The shoulder servo of a desk-top robot arm needs an upright mount in the turret, and it stalls at 0.22 N m. Measured from the shoulder axis, y rearward and z up in mm, the servo's case fills y = −6 to 6 and z = −17 to 6, with screw holes in its ears at z = 8.5 and −19.5. A 3 mm floor lies at z = −6.5 to −3.5, and its slot for this piece runs from its front edge at y = 6.5 back to 11.5. A deck lies lower, its top at z = −25.8 and its front edge at y = 9. The base servo's case stands up through the deck behind this piece, its front at y = 12 and its top at z = −14.3. A front plate has its rear face at y = −6.5 and an M3 screw at z = 14.5. Above the floor, the moving arm sweeps past 23 mm from the axis. The arm works indoors, and 300 mounts a year are needed.

A 3 mm acrylic plate, laser-cut, holds the servo by its ears and slots into the floor without glue.

The servo's window has 0.3 mm of play. It is open to the front, because a closed one would leave only 0.35 mm of acrylic between case and front plate. The spine behind the servo carries the load.

Wall and floor are halved into each other: the floor's slot takes the front of the spine, and a 3.3 mm slot in the wall's rear edge takes the floor. That leaves the spine 5.35 mm wide there. If it took the whole stall torque alone, the stress would be 220 / (3 × 5.35² / 6) = 15 MPa, which acrylic stands.

A small foot rests on the deck. At the top, a T-slot traps the nut for the front plate's screw. The upper rear corner is cut off at a slant, so that everything above the floor stays within about 20 mm of the axis, clear of the arm.

The part in OpenSCAD (millimetres):

```openscad
/* Servo wall. It straddles the floor, and stands on the deck's front edge. Drawn with x rearward and y up; the shoulder axis lies at (-18, 49). */

$fn = 96;

T = 3;  // every plate
CLEAR_D = 3.2;  // an M3 screw passes or turns
SMALL_D = 2.2;
FIT = 0.3;  // of a sheet, nut or servo in its opening: the sheet's thickness strays by 0.24
NUT_AF = 5.5;  // ISO 4032, M3
NUT_H = 2.4;
NUT_SEAT = 3;  // from a plate's edge to its trapped nut
T_SLOT = 8;  // from a plate's edge to the slot's end
BLACK_LENGTH = 23;
BLACK_WIDTH = 12;
BLACK_UP = 5.5;
NOSE = 6;  // from the output to the near end of the case
EAR_HOLE = 2.5;
BOSS_H = 4;
SPLINE_H = 3.5;
HORN_CAP = 1.2;
BLACK_HORN = BLACK_UP + BOSS_H + SPLINE_H + HORN_CAP;  // the horn's outer face
BLACK_EARS = [NOSE + EAR_HOLE, NOSE - BLACK_LENGTH - EAR_HOLE];
PEDESTAL_TOP = 2 * T;
SHOULDER = [-18, 49];
DECK_Z = PEDESTAL_TOP + BLACK_HORN;
DECK_TOP = DECK_Z + T;
DECK_HALF = 9;
FLOOR_Z = 42.5;
FLOOR_TOP = FLOOR_Z + T;
FRONT_Y = -24.5;  // the front plate's rear face
FRONT_TOP = 68;
FRONT_SCREW_Y = 63.5;
SERVO_WALL_BACK = 0;
SERVO_WALL_SPINE = -6.5;

function xy(c) = [c.x, c.y];

// The arc of radius r that rounds corner b between its neighbours a and c.
function arc(a, b, c, r) =
    let (
        u = (a - b) / norm(a - b),
        v = (c - b) / norm(c - b),
        half = acos(u * v) / 2,
        centre = b + (u + v) / norm(u + v) * r / sin(half),
        first = b + u * r / tan(half) - centre,
        start = atan2(first.y, first.x),
        sweep = sign(cross(b - a, c - b)) * (180 - 2 * half),
        steps = ceil($fn * abs(sweep) / 360)
    )
    [for (i = [0 : steps])
        let (angle = start + sweep * i / steps)
        centre + r * [cos(angle), sin(angle)]];

// A polygon through corners [x, y], or [x, y, radius] where they are rounded.
module outline(corners) {
    n = len(corners);
    polygon([
        for (i = [0 : n - 1])
            let (c = corners[i])
            each len(c) == 3
                ? arc(xy(corners[(i + n - 1) % n]), xy(c), xy(corners[(i + 1) % n]), c[2])
                : [c]
    ]);
}

module block(x0, y0, x1, y1) {
    translate([x0, y0]) square([x1 - x0, y1 - y0]);
}

// A slot that runs in from an edge along x, with a pocket for an M3 nut.
module t_slot() {
    block(-1, -CLEAR_D / 2, T_SLOT, CLEAR_D / 2);
    block(NUT_SEAT, -(NUT_AF + FIT) / 2, NUT_SEAT + NUT_H + FIT, (NUT_AF + FIT) / 2);
}

// The window for a servo's case, whose nose points along x, and the holes for the screws in its ears.
module servo_seat() {
    translate([NOSE - BLACK_LENGTH / 2, 0])
        square([BLACK_LENGTH + FIT, BLACK_WIDTH + FIT], center = true);
    for (x = BLACK_EARS)
        translate([x, 0]) circle(d = SMALL_D);
}

ear = SHOULDER.y + BLACK_EARS[1];

linear_extrude(height = T)
    difference() {
        outline([
            [FRONT_Y, FRONT_TOP],
            [FRONT_Y, SHOULDER.y],
            [SHOULDER.x - 2.6, SHOULDER.y],
            [SHOULDER.x - 2.6, ear - 2.6, 2],
            [-DECK_HALF - 1, ear - 2.6, 1],
            [-DECK_HALF, DECK_TOP],
            [SERVO_WALL_SPINE, DECK_TOP],
            [SERVO_WALL_SPINE, FLOOR_Z - 7],
            [SERVO_WALL_BACK, FLOOR_Z - 5, 2],
            [SERVO_WALL_BACK, FLOOR_TOP + 6, 3],
            [FRONT_Y + T_SLOT + 5, FRONT_TOP, 3]
        ]);
        block(SERVO_WALL_SPINE, FLOOR_Z, SERVO_WALL_BACK + 1, FLOOR_TOP + FIT);
        translate(SHOULDER) rotate(90) servo_seat();
        block(FRONT_Y - 1, FLOOR_Z, SHOULDER.x, SHOULDER.y + NOSE + FIT / 2);  // the window is open to the front
        translate([FRONT_Y, FRONT_SCREW_Y]) t_slot();
    }
```
